- Links a servo motor's shaft to an encoder disc, at up to 4,000 rpm. It carries no load beyond the disc and must run true.
- Datum: front bearing's front face, z = 0, rearward positive.
- Motor shaft: a round stub, 5.98 mm across, comes from the front and ends at z = -4. The joint must lock at any angle and come apart for repair, with tools from the side only.
- Fixed parts around it: a bracket's face at z = -10.5; screw heads 8 mm from the axis, from z = -2.4 to -0.3.
- Bearings: 5 mm bore, z = 0 to 4 and 7 to 11. A spacer, 5.1 mm in the bore and 7 mm across, fills the 3 mm between their inner rings. Only their inner rings, 7.6 mm across, may be touched.
- Disc hub: 5 mm bore, 4 mm deep, from z = 11, drawn on by a central M2.5 screw whose tip reaches z = 10.5.
- 20,000 a year.

A round stub that has to lock at any angle wants a socket with set screws. I make the socket 14 mm across, so each M3 screw has 4 mm of wall to hold it, and it still clears the fixed screw heads by 1 mm. Two screws at 90 degrees press the stub into the opposite side of the bore. The 6 mm bore is 6.5 mm deep and takes 6 mm of the stub.

Behind the socket a 7 mm shoulder touches only the bearing's inner ring. The journal is ground to 5.005 mm, a light press fit, with a relief at the shoulder for the wheel. Past the bearings it drops to 4.98 mm, so the hub slides on, and it ends 0.5 mm short of the hub's bore. The screw then clamps the hub against the bearing and not against the shaft's end.

It is all turned from 303 stainless bar, which cuts freely and needs no coating.

The model, in OpenSCAD:

```openscad
/*
Encoder shaft.

The model's z = 0 is the socket's front end, 10 mm ahead of the brief's datum.
Sizes that end in _at are stations from the motor's mounting face; the brief's datum is at 90.
*/

$fn = 96;
eps = 0.01;

edge_break = 0.3;
journal_fit = 0.005;  // k5 under the bearings
slip_fit = 0.02;  // off the shaft
m2_5 = 2.5;
m3 = 3;
encoder_bearing = [5, 13, 4];  // 695-2Z
relief_w = 0.9;  // beside ground shoulders
relief_depth = 0.2;
stub_d = 6;
encoder_at = 90;
bearing_gap = 3;
encoder_seat_len = 2 * encoder_bearing[2] + bearing_gap;
socket_at = 80;
socket_d = 14;
socket_len = 8.5;
socket_depth = 6.5;
set_screw_at = 83.5;
set_screw_angles = [0, 90];
inner_shoulder_d = 7;  // touches the inner rings only
hub_at = encoder_at + encoder_seat_len;
hub_engage = 3.5;
hub_thread = 5.5;  // depths
hub_drill = 7;

function lean(depth, angle) = depth * tan(angle);

// The room of a blind tapped hole that runs toward -z: thread, run-out and drill point.
module tapped(d, thread, drill, tap_drill) {
    r = tap_drill / 2;
    rotate_extrude()
        polygon([
            [0, eps], [d / 2, eps], [d / 2, -thread], [r, -thread],
            [r, -drill], [0, -drill - lean(r, 20)],
        ]);
}

shoulder = encoder_at - socket_at;
journal_end = hub_at - socket_at;
encoder_shaft_len = hub_at + hub_engage - socket_at;
journal = (encoder_bearing[0] + journal_fit) / 2;
seat = (encoder_bearing[0] - slip_fit) / 2;
relief = encoder_bearing[0] / 2 - relief_depth;

encoder_shaft_outline = [
    [socket_d / 2 - edge_break, 0],
    [socket_d / 2, edge_break],
    [socket_d / 2, socket_len - edge_break],
    [socket_d / 2 - edge_break, socket_len],
    [inner_shoulder_d / 2, socket_len],
    [inner_shoulder_d / 2, shoulder],
    [relief, shoulder],
    [relief, shoulder + relief_w],
    [journal, shoulder + relief_w],
    [journal, journal_end - 0.5],
    [seat, journal_end],
    [seat, encoder_shaft_len - edge_break],
    [seat - edge_break, encoder_shaft_len],
];

socket_bore = [
    [stub_d / 2, socket_depth],
    [stub_d / 2, edge_break],
    [stub_d / 2 + edge_break, 0],
];

module encoder_shaft() {
    difference() {
        rotate_extrude()
            polygon(concat(
                [[0, socket_depth]],
                socket_bore,
                encoder_shaft_outline,
                [[0, encoder_shaft_len]]
            ));

        translate([0, 0, encoder_shaft_len])
            tapped(m2_5, hub_thread, hub_drill, 2.05);

        // set screws, from the socket's bore outward
        for (angle = set_screw_angles)
            rotate([0, 0, angle])
                translate([0, 0, set_screw_at - socket_at])
                    rotate([0, 90, 0])
                        cylinder(d = m3, h = socket_d / 2 + eps);
    }
}

encoder_shaft();
```
